Needed: the outer half of the cover for a waiter robot's left arm, bent at the elbow with the forearm level. The datum is the elbow point on the arm's flat outer face; u runs back, v up.

- The other half meets it at a seam plane 40 mm inboard, with the same outline and a 0.4 mm gap.
- At the elbow a steel plate, 38 × 48 mm, lies 37 mm outboard of the seam plane. It has M4 threads at u ±11, v 12. A decorative ring goes on outside with the same screws.
- A 20 mm square tube, tilted 8 degrees in section, runs forward inside. At the wrist its centre is 4.6 mm below the datum and 6.2 mm inboard of the seam plane.
- The wrist end, at u −312, stays open for a cap.
- The shoulder reaches v 146.
- The tube carries the tray; the cover takes only knocks and wiping.
- 150 a year.

With the load on the tube, this is a skin: ABS, 3 mm, vacuum formed and painted. The parting at the seam plane makes a tray shape 40 mm deep that lifts straight off its tool, with 3 degrees of draft all round and a 13 mm radius along the outer edge.

The upper arm is 78 mm wide. The forearm tapers to 34 mm at the wrist, measured on the outer face. That leaves 28 mm inside, and the tilted tube needs 20 × (cos 8° + sin 8°) = 22.6 mm. It sits high in that room: its top corner reaches v 6.7, and the inside ends at v 6 by the outer face. It clears because the draft widens the cover toward the seam: 3.5 mm stays free above the tube in this half, and 0.6 mm at that corner, which lies in the other half.

The outer face stays flat, so that the elbow plate bears on it from inside and the ring from outside. Two 4.5 mm holes let the screws clamp plate, skin and ring together. The wrist is cut square and open at u −312.

CAD program (FreeCAD, mm):

```python
"""Left outer arm. The origin lies on the seam plane, 40 mm inboard of the elbow point; z points outboard."""

import FreeCAD as App
import Part
from FreeCAD import Vector
from math import cos, radians, tan

WALL = 3  # wall of every formed shell
SEAM = 0.8  # twice the gap between the arm's halves
DRAFT = 3
ARM_DEPTH = 40
ARM_EDGE_R = 13
UPPER_ARM_FRONT, UPPER_ARM_BACK, SHOULDER_V, ELBOW_V = -34, 44, 146, -48
FOREARM_TOP, WRIST_U, WRIST_TOP, WRIST_BOTTOM = 12, -312, 9, -25
ELBOW_SCREWS = [(-11, 12), (11, 12)]
PLATE_T = 4
CLEAR = {2.5: 2.9, 3: 3.4, 4: 4.5, 5: 5.5, 6: 6.6}  # clearance holes
FAR = 1500


def rounded(corners, grow, z):
    """A polygon through counterclockwise corners (x, y, radius), grown outwards, at height z."""
    points = [Vector(x, y, z) for x, y, radius in corners]
    arcs = []
    for i, (x, y, radius) in enumerate(corners):
        before = (points[i] - points[i - 1]).normalize()
        after = (points[(i + 1) % len(points)] - points[i]).normalize()
        n1 = Vector(before.y, -before.x, 0)
        n2 = Vector(after.y, -after.x, 0)
        corner = points[i] + (n1 + n2) * (grow / (1 + n1.dot(n2)))
        if radius:
            convex = before.cross(after).z > 0
            r = radius + grow if convex else radius - grow
            half_turn = before.getAngle(after) / 2
            reach = r * tan(half_turn)
            inward = (after - before).normalize()
            middle = corner + inward * (r / cos(half_turn) - r)
            arcs.append((corner - before * reach, middle, corner + after * reach))
        else:
            arcs.append((corner, None, corner))

    edges = []
    for i, (start, middle, end) in enumerate(arcs):
        if middle is not None:
            edges.append(Part.Arc(start, middle, end).toShape())
        edges.append(Part.LineSegment(end, arcs[(i + 1) % len(arcs)][0]).toShape())
    return Part.Wire(edges)


def arm_outline(grow=0, past=0, z=0):
    """The side view of an arm; it may run on past the wrist."""
    rise = (WRIST_BOTTOM - ELBOW_V) / (UPPER_ARM_BACK - WRIST_U)
    return rounded([(UPPER_ARM_BACK, ELBOW_V, 44), (UPPER_ARM_BACK, SHOULDER_V, 42), (UPPER_ARM_FRONT, SHOULDER_V, 20), (UPPER_ARM_FRONT, FOREARM_TOP, 6),
                    (WRIST_U - past, WRIST_TOP, 0), (WRIST_U - past, WRIST_BOTTOM + rise * past, 0)], grow, z)


def arm_form(inset):
    """One half of an arm: it stands on its seam, and its flat face is on top."""
    top = ARM_DEPTH - inset
    sections = []
    for z in (-10, top):
        grow = (ARM_DEPTH - z) * tan(radians(DRAFT)) - inset / cos(radians(DRAFT))
        sections.append(arm_outline(grow, past=20, z=z))
    half = Part.makeLoft(sections, True, True)
    edges = [e for e in half.Edges
             if abs(e.BoundBox.ZMin - top) < 0.01 and e.CenterOfMass.x > WRIST_U]
    return half.makeFillet(ARM_EDGE_R - inset, edges)


def arm_half():
    room = Part.makeBox(FAR - WRIST_U, 2 * FAR, FAR - SEAM / 4, Vector(WRIST_U, -FAR, SEAM / 4))
    return arm_form(0).common(room).cut(arm_form(WALL))


OUTER_ARM_HOLES = [Vector(x, y, ARM_DEPTH) for x, y in ELBOW_SCREWS]


def make_left_outer_arm():
    cover = arm_half()
    for at in OUTER_ARM_HOLES:
        cover = cover.cut(Part.makeCylinder(CLEAR[4] / 2, 2 * (PLATE_T + 1), at - Vector(0, 0, PLATE_T + 1)))
    return cover


result = make_left_outer_arm()
Part.show(result)
```
